- Houses the motor at the root of a robot hand's digit, and carries the digit on the palm's frame.
- Datum: the root joint's axis; z runs from it along the motor into the palm.
- At z = 7.2 mm the 15 mm neck of a joint housing ends. The housing's skirt, 13.77 mm across, reaches 6 mm further. Its key, 6.9 wide and 1.9 long, is on the palm side.
- Motor and end plate are 12.97 mm across. The driver board ends at z = 22.5, with sockets 0.9 high behind it.
- A flat cable, 4.2 × 0.15 mm, runs down the back and enters at z = 22.95.
- The frame's seat is at z = 24.4: a 10 mm bore, 8 deep, with a 0.9 mm chamfer at its mouth, below a 15.4 mm way. An M2 screw comes through it from the back at z = 27.4 and ends 2.75 mm from the centre.
- A lead with a 3.8 × 1.7 mm plug comes up the middle.
- Load: 12 N in any direction, 104 mm beyond the joint.
- Dry indoor use; 900 a year.

Everything inside is round, so the part is turned from 303 bar. Stainless keeps thin walls stiff and needs no coating in bonded bores.

The outside is 15 mm, to match the neck and pass the 15.4 mm way. A 13 mm bore leaves 1 mm of wall round the motor. The counterbore for the skirt is 13.8 mm and 6.2 deep, and leaves 0.6 mm.

A 7 × 2 mm notch takes the key. The cable lies on a flat 0.3 deep, which is 4.2 wide on the 15 mm round, and enters by a 1.2 mm slot. Its corners stand 0.14 mm proud of the round, and clear the 15.4 mm way by only 0.06 mm, less any glue under it. Over the counterbore that flat leaves only 0.3 mm, which the bonded skirt backs.

The pilot is 9.97 mm across and 6 long. With the digit bent square, 12 N × 104 mm twists it by 1.25 N m, about 1.7 MPa over 4.8 mm of bond. Its 4.5 mm hole passes the plug's 4.2 mm diagonal, and leaves 2.7 mm of wall to tap for the M2 screw.

The part in CadQuery (millimetres):

```python
"""Palm barrel. The joint's axis is X, and the barrel runs from it toward -Z, so the brief's z is negative here; the palm side is -Y."""

import math
import cadquery as cq

BOND = 0.03  # play of a seat that takes retaining compound
LEAD, THIN_LEAD, EDGE = 0.3, 0.17, 0.1  # lead-in chamfers; what one of 30 degrees takes from a thin wall; broken edges
M2 = 2
OUTSIDE, SKIRT, BORE = 15, 13.8, 13  # barrel, the housing's skirt in it, stator
PALM_STACK = 10
NECK = 7.2
LAP = 6  # the skirt round the stator is bonded this far into the barrel: under 2 MPa of shear at the drive's peak torque
RELIEF = 0.2  # the counterbore goes this much deeper than the skirt
STATOR_AT = 7.9
END_TURNS = 1
PLATE_WEB = 1
PLATE_RIM = 1.8
DRIVER_T = 0.8
BOARD_ROOM = 1.3
SENSOR_SOCKET = (3.8, 2.4, 0.9)
NOTCH_W, NOTCH_DEEP = 7, 2
CHANNEL_W, CHANNEL_DEEP, CHANNEL_DIP, SLOT_W = 4.6, 0.3, 2.6, 1.2  # the wide strip dips through a notch in the rim, so that a forced joint stops on metal
PILOT_D, PILOT, PILOT_ROOT, BASE_T, PILOT_WAY = 10, 6, 0.8, 0.6, 4.5  # palm barrels; the lead's plug passes through the pilot
ROOT_SCREW = 3


def turned(profile):
    """A body of revolution about Z, from its (radius, height) corners."""
    return cq.Workplane("XZ").polyline(profile).close().revolve(360, (0, 0), (0, 1))


def mirrored(points):
    return [*points, *[(-x, y) for x, y in reversed(points)]]


def motor_end(stack):
    """From the joint's axis to the end of the windings."""
    return STATOR_AT + stack + END_TURNS


def drive_end(stack):
    """From the joint's axis to the back of the driver board."""
    return motor_end(stack) + PLATE_WEB + PLATE_RIM + DRIVER_T


def slot_at(stack):
    """From the joint's axis to the mouth of the sensor's socket, and so to the barrel's slot."""
    return drive_end(stack) + SENSOR_SOCKET[2] / 2


PALM_SHOULDER = drive_end(PALM_STACK) + BOARD_ROOM + BASE_T


def mouth(lap):
    """The counterbore for the housing's skirt, as (radius, depth); a cone leads on into the stator's bore."""
    r = SKIRT / 2
    return [(r + THIN_LEAD, 0), (r, LEAD), (r, lap + RELIEF), (BORE / 2, lap + RELIEF + 2 * LEAD)]


def flank(x):
    """A notch's side through a barrel's wall, from outside in; its inner edge is broken to clear the cutter's round on what enters."""
    y = math.sqrt((SKIRT / 2) ** 2 - x ** 2)
    return [(x, OUTSIDE), (x, y + 2 * EDGE), (x + 4 * EDGE, y - 5 * EDGE)]


def rim_notches():
    """For the key on the palm side, and for the wide strip behind: outline (x, y) and depth."""
    key = [(x, -y) for x, y in flank(NOTCH_W / 2)]
    return [(mirrored([*key, (key[-1][0], 0)]), NOTCH_DEEP), (mirrored([(CHANNEL_W / 2, OUTSIDE), (CHANNEL_W / 2, 0)]), CHANNEL_DIP)]


def drive_cuts(stack):
    """What a drive needs of its barrel: the rim's notches, and the wide strip's channel and slot."""
    r = OUTSIDE / 2
    length = slot_at(stack) + SLOT_W / 2
    cuts = (
        cq.Workplane("XY")
        .box(CHANNEL_W, 1, length, centered=(True, False, False))
        .translate((0, r - CHANNEL_DEEP, -length))
    )
    for corners, depth in rim_notches():
        cuts = cuts.union(cq.Workplane("XY", origin=(0, 0, -NECK)).polyline(corners).close().extrude(depth, both=True))
    slot = (
        cq.Workplane("XZ", origin=(0, r, -slot_at(stack)))
        .slot2D(CHANNEL_W, SLOT_W)
        .extrude(r - BORE / 2 + 1)
    )
    return cuts.union(slot)


def palm_barrel_outside(shoulder):
    r, pilot, end = OUTSIDE / 2, (PILOT_D - BOND) / 2, -shoulder - PILOT
    return [(r - EDGE, -NECK), (r, -NECK - EDGE), (r, EDGE - shoulder), (r - EDGE, -shoulder), (pilot + PILOT_ROOT, -shoulder),
            (pilot, -shoulder - PILOT_ROOT), (pilot, end + LEAD), (pilot - LEAD, end)]


def palm_barrel_inside(shoulder):
    r, floor = BORE / 2, BASE_T - shoulder
    return [*[(x, -NECK - depth) for x, depth in mouth(LAP)], (r, floor + LEAD), (r - LEAD, floor), (PILOT_WAY / 2, floor), (PILOT_WAY / 2, -shoulder - PILOT)]


def palm_barrel(shoulder):
    """Can of a root motor; its pilot enters the chassis"""
    screw = cq.Workplane("XZ", origin=(0, 0, -shoulder - ROOT_SCREW)).circle(M2 / 2).extrude(-PILOT_D)
    return (
        turned(palm_barrel_outside(shoulder) + palm_barrel_inside(shoulder)[::-1])
        .cut(drive_cuts(PALM_STACK))
        .cut(screw)
    )


result = palm_barrel(PALM_SHOULDER)
```
